A bought rubber tyre, 24 mm across and 14 mm wide, has to be carried on the bare shaft of a micro gearmotor in a 150 g combat robot; there are two to a robot, so 400 a year. Measured outward from the gearbox's face, the 3 mm D-shaft, 2.5 mm over its flat, ends at 9.3 mm, the robot's end wall reaches to 1.4 mm, the tyre lies from 2.9 to 16.9 mm, and a fixed guard starts at 17.8 mm. The tyre's bore is 16.3 mm, opening to 18 mm over the last 1.2 mm at each end; the motor can give 0.106 N m at stall, nothing else holds the wheel on the shaft, and worn wheels must come off again. The motor goes into the robot from above with its wheel on, and lifts out the same way.

The shaft's flat carries the torque, so the bore is a D with its flat on size and 0.1 mm of play on the round. Three ribs in the bore bite 0.15 mm each: the one opposite presses the shaft against that flat, and the other two grip its sides. They hold the wheel on without glue or a set screw. The bore's floor stops the shaft's end and so sets the wheel 0.7 mm clear of the end wall. A 1.5 mm hole runs on through, for powder to leave and for a pin that pushes the shaft out.

The tyre stretches over a 16.4 mm seat between two 18 mm flanges, and twenty small ribs on the seat bite into the rubber.

Sintered nylon 12 is tough enough for crush ribs and needs no mould for 400 pieces. The hub is hollowed from its outer face to 1 mm walls and five 1 mm spokes round a 6.5 mm boss, which saves mass and lets the powder fall out.

The part in CadQuery (millimetres):

```python
"""Hub. Axis z, pointing outward; origin on the inner face, 2.1 mm out from the gearbox's face."""

import cadquery as cq

TYRE_W, TYRE_X = 14, 96.5
RIM_D, RIM_W = 18, 1.2
SEAT_D = 16.4
KNURLS, KNURL_R = 20, 0.4  # ribs on the seat
HUB_PROUD = 0.8
HUB_WALL, HUB_BOSS, HUB_SPOKES = 1, 6.5, 5
HUB_PLAY = 0.1  # bore over the shaft
CRUSH, CRUSH_R, CRUSH_L = 0.15, 0.4, 4  # bite, radius and length of the bore's ribs
MOTOR_X = 93.6  # the gearbox's face; like TYRE_X, the tyre's inner side, from the robot's middle
SHAFT_D, SHAFT_FLAT, SHAFT_L = 3, 2.5, 9.27


def d_shaft(across, depth):
    flat = cq.Workplane("XY").box(SHAFT_D, SHAFT_D, depth, centered=(True, False, False))
    return cq.Workplane("XY").circle(across / 2).extrude(depth).cut(flat.translate((0, SHAFT_FLAT - SHAFT_D / 2, 0)))


length = HUB_PROUD + TYRE_W
rim, seat = RIM_D / 2, SEAT_D / 2
hub = (
    cq.Workplane("XZ")
    .polyline([(0, 0), (rim, 0), (rim, HUB_PROUD + RIM_W), (seat, HUB_PROUD + RIM_W), (seat, length - RIM_W), (rim, length - RIM_W), (rim, length), (0, length)])
    .close()
    .revolve(360, (0, 0), (0, 1))
    .faces("<Z or >Z")
    .edges()
    .chamfer(0.3)
)

# knurl that stretches the tyre and bites into it
hub = hub.union(cq.Workplane("XY").polarArray(seat, 0, 360, KNURLS).circle(KNURL_R).extrude(length))

# hollow between spokes
hollows = cq.Workplane("XY", origin=(0, 0, HUB_WALL)).circle(seat - HUB_WALL).circle(HUB_BOSS / 2).extrude(length)
spoke = cq.Workplane("XY", origin=(seat / 2, 0, HUB_WALL)).rect(seat, HUB_WALL).extrude(length)
for i in range(HUB_SPOKES):
    hollows = hollows.cut(spoke.rotate((0, 0, 0), (0, 0, 1), i * 360 / HUB_SPOKES))
hub = hub.cut(hollows.edges("|Z").fillet(0.5))

depth = MOTOR_X + SHAFT_L - (TYRE_X - HUB_PROUD)
hub = hub.cut(d_shaft(SHAFT_D + HUB_PLAY, depth))  # for the gearmotor's 3 mm D-shaft, whose end stops on the floor
hub = hub.cut(cq.Workplane("XY").circle(SHAFT_D / 4).extrude(length))  # way out for the powder, and in for a pin that pushes the shaft out

# three crush ribs: one presses the shaft against the flat, two grip its sides
rib = (
    cq.Workplane("XZ", origin=(SHAFT_D / 2 - CRUSH + CRUSH_R, 0, depth))
    .polyline([(0, 0), (CRUSH_R, 0), (CRUSH_R, -CRUSH_L), (0, -CRUSH_L - 1)])
    .close()
    .revolve(360, (0, 0), (0, 1))
)
for angle in (180, 270, 360):
    hub = hub.union(rib.rotate((0, 0, 0), (0, 0, 1), angle))

hub = hub.cut(cq.Workplane(obj=cq.Solid.makeCone(SHAFT_D / 2 + 0.4, SHAFT_D / 2 - 0.6, 1)))  # lead-in

result = hub
```
